We need the sheet for a servo motor's stator: 144 to a 72 mm stack, 720,000 a year. The stack is also the motor's outer wall.

All positions are from the shaft axis.
- Outline, flush with the end housings: 66 mm across flats. In each corner is a recess whose flanks leave the flats 20.2 mm from their middle and meet at (22.8, 22.8). Edges R3.5, root R3.
- Rotor: eight poles, 34.5 mm over its largest rings.
- Winding: twelve coils, one to a tooth, laid by a needle 2.2 mm across.
- Four M4 tie screws pass at (16, 28), (-28, 16), (-16, -28) and (28, -16).
- 3 mm spring pins centre the housings at (-16, 28) and (16, -28).

The field alternates at 290 Hz at full speed. The outside sees hall dust and dripping water.

A field of 290 Hz calls for thin electrical steel, and 720,000 sheets a year pay for a progressive die. 144 sheets in 72 mm make it 0.5 mm thick, and I take M400-50A.

The 35 mm bore leaves 0.25 mm round the rotor's rings. Twelve parallel-sided teeth 4.6 mm wide keep the flux even along their length and let the coils lie straight. The slots open by 3.2 mm, so the needle has 0.5 mm on each side.

Tie holes are 4.5 mm. They lie behind teeth, where the tooth's root adds iron to the 3 mm left inside the hole. The pin holes are 3 mm, for the pins to spring against. I punch four of them, not two, so the sheet looks the same after any quarter turn and can be turned in stacking to even out thickness. A shallow groove runs down the middle of each flat. The bonded stack is painted outside against rust.

CAD program (build123d, mm):

```python
"""Stator lamination."""

import math
from build123d import *

FLANGE = 66
FLAT_HALF = 20.2  # where a flat would meet the flank of a corner recess
RECESS_ROOT = 22.8  # where the two flanks of a recess would meet
EDGE_R = 3.5
ROOT_R = 3
STATOR_T = 0.5
M4_CLEAR = 4.5
LOBE = (16, 28)  # the middle of a lobe beside a corner recess
DOWEL_D = 3
GROOVE_W, GROOVE_DEPTH = 1, 0.5
SLOTS = 12
SLOT_ANGLE = 360 / SLOTS
BORE_D = 35
TOOTH_W, TOOTH_TIP, TOOTH_NECK, TOOTH_ROOT = 4.6, 18.2, 19, 27  # width, and places along the tooth
SLOT_OPENING, SLOT_R = 3.2, 0.5  # for a winding needle of 2.2


def polar(radius, angle):
    return radius * math.cos(math.radians(angle)), radius * math.sin(math.radians(angle))


def turned(point, angle):
    x, y = polar(1, angle)
    return point[0] * x - point[1] * y, point[0] * y + point[1] * x


TIES = [turned(LOBE, a) for a in (0, 90, 180, 270)]
SPARE_LOBES = [turned((-LOBE[0], LOBE[1]), a) for a in (0, 90, 180, 270)]


def outline_corners(inset=0):
    """The body's twelve corners before rounding: x, y and the radius of each."""
    lean = math.atan2(RECESS_ROOT - FLAT_HALF, FLANGE / 2 - RECESS_ROOT)
    flat, edge = FLANGE / 2 - inset, FLAT_HALF - inset * math.tan(math.pi / 4 - lean / 2)
    root = RECESS_ROOT - inset / (math.cos(lean) + math.sin(lean))
    quarter = [((flat, edge), EDGE_R - inset), ((root, root), ROOT_R + inset), ((edge, flat), EDGE_R - inset)]
    return [(*turned(point, a), r) for a in (0, 90, 180, 270) for point, r in quarter]


def rounded(corners):
    """A face through corners (x, y, radius)."""
    with BuildSketch() as face:
        Polygon(*[c[:2] for c in corners], align=None)
        for x, y, r in corners:
            if r:
                fillet(face.vertices().sort_by_distance((x, y, 0))[0], r)
    return face.sketch


def slot_point(along, across):
    """A point of the tooth below a slot, for a slot that lies along x."""
    return turned((along, across), -SLOT_ANGLE / 2)


def slot_corners():
    """A slot along x, from inside the bore: x, y and the radius of each corner."""
    half = math.radians(SLOT_ANGLE / 2)
    tip = ((TOOTH_TIP - SLOT_OPENING / 2 * math.sin(half)) / math.cos(half), -SLOT_OPENING / 2)
    side = [(BORE_D / 2 - 1.5, -SLOT_OPENING / 2, SLOT_R / 2), (*tip, SLOT_R / 2), (*slot_point(TOOTH_NECK, TOOTH_W / 2), SLOT_R), (*slot_point(TOOTH_ROOT, TOOTH_W / 2), SLOT_R)]
    return [*side, (TOOTH_ROOT / math.cos(half), 0, SLOT_R), *[(x, -y, r) for x, y, r in reversed(side)]]


def stack_corners():
    """The body's outline, with a groove in the middle of each flat."""
    groove = [(FLANGE / 2, -GROOVE_W / 2 - 0.1, 0.25), (FLANGE / 2 - GROOVE_DEPTH - 0.1, 0, 0.25), (FLANGE / 2, GROOVE_W / 2 + 0.1, 0.25)]
    body = outline_corners()
    return [c for k in range(4) for c in [*[(*turned(g, 90 * k), g[2]) for g in groove], *body[3 * k:3 * k + 3]]]


slot = rounded(slot_corners())
with BuildPart() as sheet:
    with BuildSketch():
        add(rounded(stack_corners()))
        Circle(BORE_D / 2, mode=Mode.SUBTRACT)
        with PolarLocations(0, SLOTS, SLOT_ANGLE / 2):
            add(slot, mode=Mode.SUBTRACT)
        with Locations(*TIES):
            Circle(M4_CLEAR / 2, mode=Mode.SUBTRACT)
        with Locations(*SPARE_LOBES):
            Circle(DOWEL_D / 2, mode=Mode.SUBTRACT)
    extrude(amount=STATOR_T)

result = sheet.part
```
